An infrared thermometer watches a solar cell from the column behind it. This part holds the thermometer and sets its aim.

Datum: midway between two 4.5 mm holes, 26 mm apart on a level line, in the column's front sheet.

- M4 screws come through those holes from inside the column. The front cannot be reached with a nut.
- The cell's middle is 240 mm in front of the column and 525 mm below the datum. The aim must fall within 15 mm of it.
- The thermometer has an M18 thread 80 mm long and two nuts 24 mm across flats. With nuts it weighs about 0.1 kg.
- Thermometer and bracket stay within 100 mm of the column, out of the light that falls on the cell.
- Stray reflections are unwelcome.
- 150 a year.

The aim is built into one bend, so nobody has to adjust it. A strip of 2 mm DC01, 42 mm wide, has a 36 mm leg against the column and a 58 mm arm that rises forward at 22° from level. The thermometer stands square to the arm and so looks down and forward at 22° from the vertical.

Its hole is 40 mm out along the arm, which puts it 37 mm from the column and 11 mm below the datum. From there to the cell is a drop of 514 mm, and 514 x tan 22° = 208 mm. The aim lands 245 mm from the column, 5 mm past the cell's middle.

The 18.5 mm hole takes the thermometer between its two nuts. The screws come from inside the column, so M4 nuts are pressed into the upright leg. The 0.1 kg load needs no rib. Black powder coating keeps down reflections.

The part in OpenSCAD (millimetres):

```openscad
// Thermometer bracket.
// The origin is the bend's sharp outer corner, on the column's face and 26 mm below the datum.
// y points into the column, z up.

$fn = 96;

eps = 0.01;
T2 = 2;
CLINCH_HOLE = 5.4;  // M4
THERMOMETER_TILT = 22;
THERMOMETER_ARM = 40;
THERMOMETER_SCREWS = [26, 26];

WIDTH = 42;
SEAT_HOLE = 18.5;
ARM_LENGTH = THERMOMETER_ARM + 18;
HEIGHT = THERMOMETER_SCREWS[1] + 10;


function arc(centre, r, from, to, steps = 32) =
    [for (i = [0 : steps])
        let (a = from + (to - from) * i / steps)
        centre + r * [cos(a), sin(a)]];


// A hole that enters at z = 0, against z.
module hole(d, depth = T2) {
    translate([0, 0, -depth - eps])
        cylinder(d = d, h = depth + 2 * eps);
}


// The section of the bent sheet: a tilted arm and an upright leg.
// The outer face follows the lines through the origin, and the metal lies inside the bend.
module folded(tilt, arm, height, t) {
    tip = arm * [-cos(tilt), sin(tilt)];
    left = [sin(tilt), cos(tilt)];
    bend = 2 * t * [-1, (1 + sin(tilt)) / cos(tilt)];

    polygon(concat(
        [tip],
        arc(bend, 2 * t, 270 - tilt, 360),
        [[0, height], [-t, height]],
        arc(bend, t, 360, 270 - tilt),
        [tip + t * left]
    ));
}


module thermometer_seat() {
    rotate([-THERMOMETER_TILT, 0, 0])
        translate([0, -THERMOMETER_ARM, 0])
            children();
}


module thermometer_fix() {
    for (side = [-1, 1])
        translate([side * THERMOMETER_SCREWS[0] / 2, 0, THERMOMETER_SCREWS[1]])
            rotate([-90, 0, 0])
                children();
}


module bracket() {
    difference() {
        rotate([90, 0, 90])
            linear_extrude(height = WIDTH, center = true)
                folded(THERMOMETER_TILT, ARM_LENGTH, HEIGHT, T2);

        thermometer_seat()
            translate([0, 0, T2])
                hole(SEAT_HOLE);

        thermometer_fix()
            hole(CLINCH_HOLE);
    }
}


bracket();
```
